A machinist sets each finger of a lathe steady rest by feel, turning this screw with bare fingers. It pushes the finger inward; the finger is slid back by hand. All distances are from the finger's outer end face.
- The end face is 14 x 7 mm, with a central 4.8 mm hole to pass through.
- Behind it is a fixed nut, tapped M4 x 0.7 and 12 mm long. Its near end is 5.5 mm away with the finger closed and 32 mm away with it fully out.
- At least 6 mm of screw must stay in the nut at full travel.
- The slot inside the finger ends 44 mm from the face.
- With the finger closed, the frame's rim lies 1.5 mm behind the face.
- Push: up to 300 N. Setting: to 0.05 mm.
- Oil and chips; hands are oily too.

At 0.7 mm a turn, 0.05 mm is 26 degrees of knob, which fingertips can manage. The threaded end is 38.5 mm long. That leaves 6.5 mm in the nut with the finger fully out, and the tip stops 5.5 mm short of the slot's end.

A push of 300 N on the M4's 8.8 mm² is 34 MPa, so free-cutting steel is enough without hardening. The screw is turned complete from 10 mm bar, and the knob keeps the bar's diameter under a diamond knurl for oily hands.

The neck is 6.5 mm across, so its shoulder covers the 4.8 mm hole and stays within the 7 mm face. It is 9 mm long and holds the knob clear of the frame's rim, where fingers can get round it. Both shoulders have 0.4 mm fillets. The thread stops 2.5 mm short of the neck, a length that never reaches the nut.

The model, in CadQuery:

```python
"""Adjusting screw. The shoulder that pushes the finger is at the origin."""

import cadquery as cq

SCREW_D = 4
SCREW_L = 38.5
NECK_D, NECK_L = 6.5, 9
KNOB_D, KNOB_L = 10, 14.5  # diamond knurl
SCREW_CHAMFER = 0.5
ROOT_R = 0.4  # at both shoulders


def root(d, z):
    """Selects the circle of diameter d at height z, where a shank meets its shoulder."""
    r = d / 2 + 0.1
    return cq.selectors.BoxSelector((-r, -r, z - 0.1), (r, r, z + 0.1), boundingbox=True)


neck = cq.Workplane("XY").circle(NECK_D / 2).extrude(NECK_L)
knob = (
    cq.Workplane("XY", origin=(0, 0, NECK_L))
    .circle(KNOB_D / 2)
    .extrude(KNOB_L)
    .edges("%CIRCLE")
    .chamfer(SCREW_CHAMFER)
)
screw = (
    cq.Workplane("XY", origin=(0, 0, -SCREW_L))
    .circle(SCREW_D / 2)
    .extrude(SCREW_L)
    .faces("<Z")
    .edges()
    .chamfer(SCREW_CHAMFER)
    .union(neck)
    .union(knob)
    .edges(root(SCREW_D, 0) + root(NECK_D, NECK_L))
    .fillet(ROOT_R)
)

result = screw
```
